- Keeps drips out between the clear face plate of a tabletop unit and its tub.
- It lies on a flat step round the tub. The step is 111.3 x 94.3 mm outside, with R29.6 corners, and 107.9 x 90.9 mm inside.
- The face plate, 110.5 x 93.5 mm, comes down over it and stops 0.65 mm above the step. Screws elsewhere set that gap.
- A frame under the plate, 107.1 x 90.1 mm, passes down inside the step and must not rub on it.
- Indoor use; water by drops, no pressure. The face comes off for repair.
- One a unit, 20,000 a year.

The plate stops 0.65 mm above the step whatever lies between, so the gasket must fill that gap without pushing hard on a thin plate. Closed-cell foam does this and soaks up no water. At 1 mm thick it is squeezed by 35 %.

I die-cut it as one unbroken ring, because a strip would leave a joint for water to find. The ring is 111.2 x 94.2 mm outside, which just drops inside the tub's rim, and 107.6 x 90.6 mm inside. That makes it 1.8 mm wide all round. It overhangs the step by about 0.15 mm and still clears the frame by 0.25 mm. The plate's edge laps it by about 1.4 mm. Adhesive underneath holds it to the tub, so it stays in place when the face is lifted off.

CAD program (CadQuery, mm):

```python
"""Lens gasket. One unbroken ring, adhesive below, laid in from its liner."""

import cadquery as cq

UNIT_WIDTH = 114
UNIT_HEIGHT = 97
UNIT_R = 31
RIM = 1.3
TOP_WALL = 3
GASKET_THICK = 1
GASKET_EDGES = (RIM + 0.1, TOP_WALL + 0.2)


def unit_plan(inset=0):
    return (
        cq.Sketch()
        .rect(UNIT_WIDTH - 2 * inset, UNIT_HEIGHT - 2 * inset)
        .vertices()
        .fillet(UNIT_R - inset)
        .reset()
    )


opening = cq.Workplane("XY").placeSketch(unit_plan(GASKET_EDGES[1])).extrude(GASKET_THICK)

gasket = (
    cq.Workplane("XY")
    .placeSketch(unit_plan(GASKET_EDGES[0]))
    .extrude(GASKET_THICK)
    .cut(opening)
)

result = gasket
```
